In a tracked robot a worm gearbox turns a cross shaft through one pair of spur gears. This part holds the gearbox at the right distance from the shaft. Fifty are needed a year.

Datum: the cross shaft's axis, x forward, sizes in mm.

1. The gearbox sits on one face, its axis at x −58. It has a pilot of 55 diameter, 2 high, and four M6 screws on a 70 circle at 45°.
2. On the other face stand four round posts, 18 in diameter with M6 threads, at x 50 and −112, 30 above and below the axis. They lead to a plate that is centred on the shaft's bearing.
3. The large gear's hub, 49 across, turns inside this part's thickness.
4. The teeth push the pinion sideways with 3.7 kN at peak, 18 beyond the posts' face.
5. The hull floor is 45 below the axis.

The gears mesh properly only if the gearbox pilot keeps its place relative to the posts. So the outline is laser-cut from 8 mm 6061-T6, and the pilot bore and the posts' seats are then milled in one set-up.

Each post stands in a seat of 18.1 mm, 2 mm deep, so it is placed by its diameter and not by its screw's clearance. The 55 mm bore takes the side force on the pilot: 3,700 / (55 × 2) = 34 MPa, well below the metal's yield of about 275.

The gear's hub passes a 51 mm hole with 1 mm all round. Between that hole and the pilot bore 5 mm of metal remains, which is a reason for the thick plate. The outline is 186 × 84 mm: 12 mm beyond the post centres all round, and 3 mm clear of the floor.

CAD program (CadQuery, mm):

```python
"""Motor plate."""

import math
import cadquery as cq

CLEAR = {2: 2.4, 2.5: 2.9, 3: 3.4, 4: 4.5, 5: 5.5, 6: 6.6, 8: 9.0}
SWING_BOX = dict(side=84, width=72, worm=40, pilot=55, circle=70, thread=(6, 14))  # the worm gearbox
MODULE = 2
GEAR_TEETH = 42
PINION_TEETH = 16
PINION_X = -MODULE * (GEAR_TEETH + PINION_TEETH) / 2
MOTOR_PLATE_T = 8
PLATE_MARGIN = 12
GEAR_HUB_D = 49
GEAR_POSTS = [(50, -30), (50, 30), (-112, 30), (-112, -30)]
POST_SEAT = (18.1, 2)


def polar(radius, degrees, about=(0, 0)):
    return (about[0] + radius * math.cos(math.radians(degrees)), about[1] + radius * math.sin(math.radians(degrees)))


def circle_of(diameter, count, start=0):
    return [polar(diameter / 2, start + 360 * k / count) for k in range(count)]


SWING_BOLTS = circle_of(SWING_BOX["circle"], 4, 45)
MOTOR_BOLTS = [(PINION_X + x, y) for x, y in SWING_BOLTS]
MOTOR_BORES = {0: GEAR_HUB_D + 2, PINION_X: SWING_BOX["pilot"]}


def gear_plate(thickness, bores, spots, hole):
    """The posts stand in seats on its upper face, which keep both plates' bores in line."""
    (front, low), (rear, high) = GEAR_POSTS[0], GEAR_POSTS[2]
    plate = (
        cq.Workplane("XY")
        .center((front + rear) / 2, 0)
        .rect(front - rear + 2 * PLATE_MARGIN, high - low + 2 * PLATE_MARGIN)
        .extrude(thickness)
        .edges("|Z")
        .fillet(PLATE_MARGIN)
        .faces(">Z")
        .workplane(origin=(0, 0, 0))
    )
    for x, bore in bores.items():
        plate = plate.pushPoints([(x, 0)]).hole(bore)
    return (
        plate.pushPoints(spots)
        .hole(hole)
        .pushPoints(GEAR_POSTS)
        .cboreHole(CLEAR[6], POST_SEAT[0], POST_SEAT[1])
    )


result = gear_plate(MOTOR_PLATE_T, MOTOR_BORES, MOTOR_BOLTS, CLEAR[6])
```
